- Hand grip and rear housing of a 29 V underwater plug; 20,000 a year.
- Datum: the front face, toward the socket. Lengths run back from it.
- Lead: 6 mm rubber jacket, two cores 2.4 apart. A pull on it must not reach the contacts, nor may water.
- PVC contact carrier: its 11.6 mm tail enters 3.3 deep, and its 14 mm neck stands in front. The contacts' crimped ends reach 4.4 behind the datum and are 5.6 apart.
- Coupling nut: 22 across, turns on that neck just ahead of the datum. When unscrewed it pushes back on this part to draw the plug out.
- Cap, snapped over the nut until the plug is used: 24.5 across, begins 0.6 ahead of the datum.
- Used with wet hands, in chlorinated water and sun.

Resin does two jobs here: it seals the cores and anchors the jacket by a sleeve crimped on it. So the body is mainly a cup for it. A chamber 35.5 long and about 10 across holds 14 mm of jacket and gives the cores room to spread to the contacts.

Behind it come a recess 2.2 deep and a 10.8 mm bore, which narrows from 6.15 to just under 6 and closes on the jacket so that resin stays in. The mouth is cored 11.7 for the carrier's tail. PVC lets the two be solvent cemented.

Resin and bore alone would keep neither a pull nor water surely from the contacts: epoxy bonds poorly to smooth rubber, and the bore squeezes the jacket by only 0.07. So the recess, 8.3 across, takes a 6 x 1.5 O-ring and squeezes its cord by about 24%.

The pull goes to a brass sleeve, which is asked of the lead's designer: a hexagon 8 across flats and 8 long, crimped on the jacket 6 mm from its end. Its corners, 9.2 across, clear the chamber's 9.8 and stop on the floor round the recess. Resin grips its 220 mm2 of brass, and can't follow a pull, as the chamber narrows toward the lead. Body and ring go on the lead before the sleeve, which pushes the ring home as the lead is drawn back.

Every inner step narrows away from the mouth, so one slide cores the whole inside, and the mould splits along the axis.

Outside, the body is 16 across and tapers to 11 at the lead. Three grooves and two flats, 14 apart, help a wet hand. A collar 24.5 across, as wide as the cap, gives the nut a full face to push on; the 16 mm barrel would catch only its inner edge.

The model, in FreeCAD:

```python
"""Plug body. z runs from 0 at the lead's end to 52 at the front face, the brief's datum. The insert is the contact carrier."""

import FreeCAD as App
import Part
from FreeCAD import Vector
from math import radians, tan

FINE_DRAFT = 0.6  # degrees, bores
LEAD_D = 6
LEAD_GLAND_D, LEAD_GLAND_DEPTH = 8.3, 2.2  # for a 6 x 1.5 O-ring on the jacket
BOOT_D, BOOT_L, PLUG_D, PLUG_AF = 11, 17, 16, 14
GROOVES, GROOVE_W, GROOVE_DEPTH = (23, 27.5, 32), 1, 0.6
PLUG_FLAT_Z, PLUG_COLLAR_Z, PLUG_COLLAR_T, PLUG_CAP_D = 34, 50, 2, 24.5
GRIP_L = 13
CHAMBER_D = 10.5
INSERT_TAIL_D = 11.6
INSERT_TAIL_Z = 48.5
PLUG_FACE = PLUG_COLLAR_Z + PLUG_COLLAR_T


def rise(run, angle):
    return run * tan(radians(angle))


def pin(d, z0, z1, draft=FINE_DRAFT):
    """A boss or cored hole of diameter d at z0 that narrows toward z1."""
    ends = [d / 2, d / 2 - rise(abs(z1 - z0), draft)][:: 1 if z1 > z0 else -1]
    return Part.makeCone(*ends, abs(z1 - z0), Vector(0, 0, min(z0, z1)))


def outline(points, y=0):
    """A polygon of (x, z) points on the plane at y."""
    corners = [Vector(x, y, z) for x, z in points]
    return Part.Face(Part.makePolygon([*corners, corners[0]]))


def plug_room():
    """Cable bore, O-ring recess, potting chamber and the insert's seat."""
    bore = pin(LEAD_D + 0.2, GRIP_L, 0)
    room = bore.multiFuse([
        pin(LEAD_GLAND_D, GRIP_L, GRIP_L - LEAD_GLAND_DEPTH),
        pin(LEAD_GLAND_D + 0.3, GRIP_L, GRIP_L - 0.5, 20),  # lead-in for the O-ring
        pin(CHAMBER_D, INSERT_TAIL_Z, GRIP_L),
        pin(INSERT_TAIL_D + 0.1, PLUG_FACE, INSERT_TAIL_Z),
    ])
    return room.removeSplitter()


def make_plug_body():
    r, collar = PLUG_D / 2, PLUG_CAP_D / 2
    grooves = [p for z in GROOVES for p in ((r, z - GROOVE_W / 2), (r - GROOVE_DEPTH, z - GROOVE_W / 4), (r - GROOVE_DEPTH, z + GROOVE_W / 4), (r, z + GROOVE_W / 2))]
    profile = outline([(0, 0), (BOOT_D / 2 - 0.4, 0), (BOOT_D / 2, 0.4), (r, BOOT_L), *grooves, (r, PLUG_COLLAR_Z - 0.3), (collar, PLUG_COLLAR_Z), (collar, PLUG_FACE), (0, PLUG_FACE)])
    body = profile.revolve(Vector(0, 0, 0), Vector(0, 0, 1), 360)
    for s in (1, -1):
        flat = [(s * PLUG_AF / 2, PLUG_FLAT_Z), (s * (r + 0.1), PLUG_FLAT_Z - 0.5), (s * (r + 0.1), PLUG_COLLAR_Z - 0.4), (s * PLUG_AF / 2, PLUG_COLLAR_Z - 0.6)]
        body = body.cut(outline(flat, -r).extrude(Vector(0, 2 * r, 0)))
    return body.cut(plug_room()).removeSplitter()


result = make_plug_body()
Part.show(result)
```
